In a small sprung rover, two upright plates at each end of the hull carry the inner bearings of the wheel arms. Something must locate their feet on the 3 mm floor, and also stop the battery hatch's nut from turning. 600 a year.

Coordinates: x from the rover's middle toward the nearer end, y across.

- Upright plates, 3 mm thick: y 12 to 15 on both sides, with 3 mm long feet at x 51–56 and 64.5–68.5. Each bearing presses down with up to 16 N.
- Nut: M3, 5.5 across flats and 2.4 high, at (54, 0), lying on the floor.
- Floor underneath: starts at x 48.
- Side walls: inner faces at y ±31, outer at ±34. Their slots at x 57.9–68.6 have 3.1 mm of height left above the floor.
- A screwdriver passes upward at (60.5, 19.2) and (60.5, −8.6).

A second sheet on the floor does both jobs, and also doubles the floor where the bearings press down. I cut it from 3 mm MDF on the laser and glue it on.

The nut drops into a hexagon 5.6 mm across flats and is glued there. The sheet is 0.6 mm thicker than the nut, so the nut lies below its surface.

Four slots, 0.2 mm larger than the feet, hold the upright plates in line. The sheet ends at x = 68.5, flush with the outer feet, so those two slots are open at the edge and the feet are held on three sides.

Tabs of 10.5 mm reach into the side walls, so the bearing load goes into them as well as into the floor. Two 5 mm holes keep the screwdriver's way open.

CAD program (CadQuery, mm):

```python
"""Nut keeper. Doubles a hull floor under the pivot plates, which it locates, and keeps the hatch's nut from turning."""

import math

import cadquery as cq

SIDES = (-1, 1)
T = 3  # MDF
PLAY = 0.2  # of a tab in its slot
NUT_AF = 5.5
HULL_Y = 34  # half the outer width
HULL_IN = HULL_Y - T
FLOOR_X, FLOOR_TAB = 48, (58, 68.5)
DRIVER_WAY = 5  # lets a screwdriver up to the servo's screws
HATCH_SCREW_X = 54
PIVOT_PLATE_Y = 15  # outer face of an upright plate, which carries an arm's inner bearing
PIVOT_PLATE_TABS = [(51, 56), (64.5, FLOOR_TAB[1])]
PAN_X = -60.5
SERVO_MID = -5.3
SERVO_PITCH = 27.8
SERVO_HOLES = [SERVO_MID + s * SERVO_PITCH / 2 for s in SIDES]


def patch(xs, ys, play=0):
    """A plate between two x and two y."""
    return (
        cq.Workplane("XY")
        .center(sum(xs) / 2, sum(ys) / 2)
        .rect(abs(xs[1] - xs[0]) + play, abs(ys[1] - ys[0]) + play)
        .extrude(T)
    )


def tab_slot(xs, ys):
    """The slot for a tab that fills xs by ys."""
    return patch(xs, ys, PLAY)


def nut_pocket(place):
    """Hexagon in which an ISO 4032 M3 nut is glued."""
    return (
        cq.Workplane("XY")
        .pushPoints([place])
        .polygon(6, (NUT_AF + 0.1) / math.cos(math.pi / 6))
        .extrude(T)
    )


def both(half):
    return -half, half


def floor_plate(end_x):
    driver_ways = (
        cq.Workplane("XY")
        .pushPoints([(-PAN_X, -y) for y in SERVO_HOLES])
        .circle(DRIVER_WAY / 2)
        .extrude(T)
    )
    return (
        patch((FLOOR_X, end_x), both(HULL_IN))
        .union(patch(FLOOR_TAB, both(HULL_Y)))
        .cut(driver_ways)
    )


keeper = floor_plate(FLOOR_TAB[1]).cut(nut_pocket((HATCH_SCREW_X, 0)))
for tab in PIVOT_PLATE_TABS:
    for s in SIDES:
        keeper = keeper.cut(tab_slot(tab, (s * (PIVOT_PLATE_Y - T), s * PIVOT_PLATE_Y)))

result = keeper
```
